- The flexing gear of a 50 to 1 strain wave unit, and its link to the output. z = 0 is the front of its clamped rim; the rest lies behind.
- Clamped between a cover and a bearing ring, both centring on 80 mm, by twelve M3 bolts on a 74 mm circle and four M3 screws midway between bolts. An O-ring of 67 to 69 mm seals each face.
- Fixed gear, z = -20 to -26.5: 102 gaps, tips 43.6 mm, roots 44.5.
- Inside it, in the same place, a ball bearing of 41.7 mm is pushed in from the rear. It bends the rim out and in by 0.3 mm, twice per input turn.
- A shaft bearing's housing, 41 mm outside, reaches z = -5.5. A fixed ring of 45 mm bore surrounds the sleeve from z = -4.
- 21 N m steady, 44 at starts and stops, 91 rarely; 3,000 rpm mean, in grease.
- 3,000 a year.

The rim bends 360,000 times an hour, so fatigue sets the shape. It is turned from 42CrMo4 hollow bar, bought quenched and tempered: no heat treatment follows that could warp the thin wall.

The oval has two lobes, so 100 teeth run in the 102 gaps, and 100 / 2 gives 50. A hat shape leaves the middle open for the shaft housing. The rim under the teeth is 0.53 mm thick, which bends at about 112 MPa before any tooth load. The sleeve is 0.26 mm, and the diaphragm thins to 0.18 from diameter 50 outward; there 91 N m gives 129 MPa of shear. Radii of 1.2 and 1.46 mm lead from one into the other.

The teeth are hobbed with a stock 0.4 module hob, strongly shifted, and the tips ground to 43.68. Because the bent sleeve cones, the flanks sink by 0.024 mm towards both ends. A 20 degree lead-in lets the bearing enter. Tooth-root fatigue is still to be tested.

The part in CadQuery (millimetres):

```python
"""Flexspline. The hat, round as it is made; z = 0 is its flange's front face, and a gap lies on X.

In the unit the bearing inside the rim springs it oval, by WAVE out and in: the teeth then
stand at full depth in the circular spline at the long axis and clear it at the short one."""

import math
import cadquery as cq

BODY_D = 80
EDGE, LEAD = 0.3, 0.5  # broken edges and lead-in chamfers
PLAY = 0.02  # of pilots, h7 in H7, off the shaft
BOLT_D = 3.5  # clearance for M3
FLANGE_PCD, FLANGE_BOLTS = 74, 12
SCREWS, SCREW_ANGLE = 4, 45
RATIO = 50  # cam, flexspline and circular spline are measured and paired by grade, which takes out the backlash
FLEX_TEETH = 2 * RATIO
FLEX_PITCH_D = 43.2  # working module 0.432
WAVE = 0.3
FLEX_TIP_D, FLEX_ROOT_D = 43.68, 42.76
MODULE, PRESSURE_ANGLE = 0.4, 20
SHIFT = (FLEX_ROOT_D / MODULE - FLEX_TEETH) / 2 + 1.25
FLEX_BORE, FLEX_WALL = 41.7, 0.26
FLEX_FLANGE_T, DIAPHRAGM_D = 3, 66.5
FLEX_BEND = 1.2  # radius between sleeve and diaphragm
DIAPHRAGM_T, TAPER_FROM, TAPER_TO = 0.18, 45, 50  # the wall thins between these diameters, which keeps the bend under 160 MPa
FLEX_TOOTH_W = 7.5
FLEX_LEAD, FLEX_LEAD_L = 0.2, 0.55  # 20 degree lead-in for the flexible bearing
SPLINE_W = 6.5
RING_W = 16
RING_OFFSET = 1  # the inner ring stands this far behind the outer one
CAM_W = SPLINE_W
COVER_T = 4
FLEX_AT = -COVER_T
OUTER_AT = FLEX_AT - FLEX_FLANGE_T
SPLINE_AT = OUTER_AT - RING_W - RING_OFFSET
SPLINE_END = SPLINE_AT - SPLINE_W
FLEX_L = FLEX_AT - SPLINE_END
CONING = WAVE / (FLEX_L - FLEX_FLANGE_T - CAM_W / 2)  # the bent sleeve's slope at the long axis
CROWN_FLAT = CAM_W / 2  # over the balls the flanks run straight for this length, which spreads the load along the root
END_RELIEF = CONING * (CAM_W - CROWN_FLAT) / 2  # from there they sink at the sleeve's slope, by this much at both ends
FLANGE_BOLT_ANGLES = [360 * k / FLANGE_BOLTS for k in range(FLANGE_BOLTS)]
FRONT_SCREW_ANGLES = [SCREW_ANGLE + 360 * k / SCREWS for k in range(SCREWS)]


def polar(radius, angle):
    return radius * math.cos(math.radians(angle)), radius * math.sin(math.radians(angle))


def on_circle(diameter, angles, z=0):
    return [(*polar(diameter / 2, a), z) for a in angles]


def half_section(corners):
    """A turned outline in XZ. A corner is (diameter, z), or (diameter, z, size): a chamfer, or a radius if negative."""
    points = [(c[0] / 2, c[1]) for c in corners]
    section = cq.Sketch().polygon(points + points[:1])
    for d, z, size in (c for c in corners if len(c) == 3):
        corner = section.reset().vertices(cq.selectors.NearestToPointSelector((d / 2, z, 0)))
        if size > 0:
            section = corner.chamfer(size)
        else:
            section = corner.fillet(-size)
    return section.reset()


def flank(d):
    """Degrees from the middle of a flexspline tooth to its involute flank, at that diameter."""
    cutting = math.radians(PRESSURE_ANGLE)
    here = math.acos(MODULE * FLEX_TEETH * math.cos(cutting) / d)
    half = (math.pi / 2 + 2 * SHIFT * math.tan(cutting)) / FLEX_TEETH
    return math.degrees(half + math.tan(cutting) - cutting - math.tan(here) + here)


sleeve_d, teeth_from = FLEX_BORE + 2 * FLEX_WALL, FLEX_TOOTH_W - FLEX_L
foot, web = FLEX_WALL - FLEX_FLANGE_T, DIAPHRAGM_T - FLEX_FLANGE_T
ramp, half_pitch, balls = (FLEX_TIP_D - sleeve_d) / 2, 180 / FLEX_TEETH, CAM_W / 2 - FLEX_L
along_flank = FLEX_ROOT_D + MODULE, FLEX_PITCH_D, FLEX_TIP_D + MODULE / 2

left, right = ([polar(d / 2, way * (half_pitch - flank(d))) for d in along_flank] for way in (1, -1))
section = (
    cq.Workplane("XY", origin=(0, 0, balls))
    .moveTo(*left[0])
    .threePointArc(left[1], left[2])
    .lineTo(*right[2])
    .threePointArc(right[1], right[0])
    .threePointArc((FLEX_ROOT_D / 2, 0), left[0])
    .close()
)
face = cq.Face.makeFromWires(section.val())
gap = section.extrude(CROWN_FLAT / 2, both=True)
for way, reach in ((1, teeth_from + ramp - balls), (-1, CAM_W / 2 + EDGE)):
    length = reach - CROWN_FLAT / 2
    start = face.moved(cq.Location(cq.Vector(0, 0, way * CROWN_FLAT / 2)))
    end = cq.Solid.extrudeLinear(start, cq.Vector(-CONING * length, 0, way * length))
    gap = gap.union(cq.Workplane(obj=end))
gaps = cq.Workplane("XY").polarArray(0, 0, 360, FLEX_TEETH).eachpoint(lambda loc: gap.val().moved(loc))

hat = (
    cq.Workplane("XZ")
    .placeSketch(half_section([
        (DIAPHRAGM_D, 0), (BODY_D - PLAY, 0, LEAD), (BODY_D - PLAY, -FLEX_FLANGE_T, EDGE),
        (sleeve_d, -FLEX_FLANGE_T, -FLEX_BEND), (sleeve_d, teeth_from + ramp),
        (FLEX_TIP_D - 2 * END_RELIEF, teeth_from), (FLEX_TIP_D, balls), (FLEX_TIP_D - 2 * END_RELIEF, -FLEX_L, EDGE),
        (FLEX_BORE + 2 * FLEX_LEAD, -FLEX_L), (FLEX_BORE, FLEX_LEAD_L - FLEX_L), (FLEX_BORE, foot, -FLEX_BEND - FLEX_WALL),
        (TAPER_FROM, foot), (TAPER_TO, web), (DIAPHRAGM_D, web, -FLEX_BEND)]))
    .revolve(360, (0, 0, 0), (0, 1, 0))
    .cut(gaps)
    .copyWorkplane(cq.Workplane("XY"))
    .pushPoints(on_circle(FLANGE_PCD, FLANGE_BOLT_ANGLES + FRONT_SCREW_ANGLES))
    .hole(BOLT_D)
)

result = hat
```
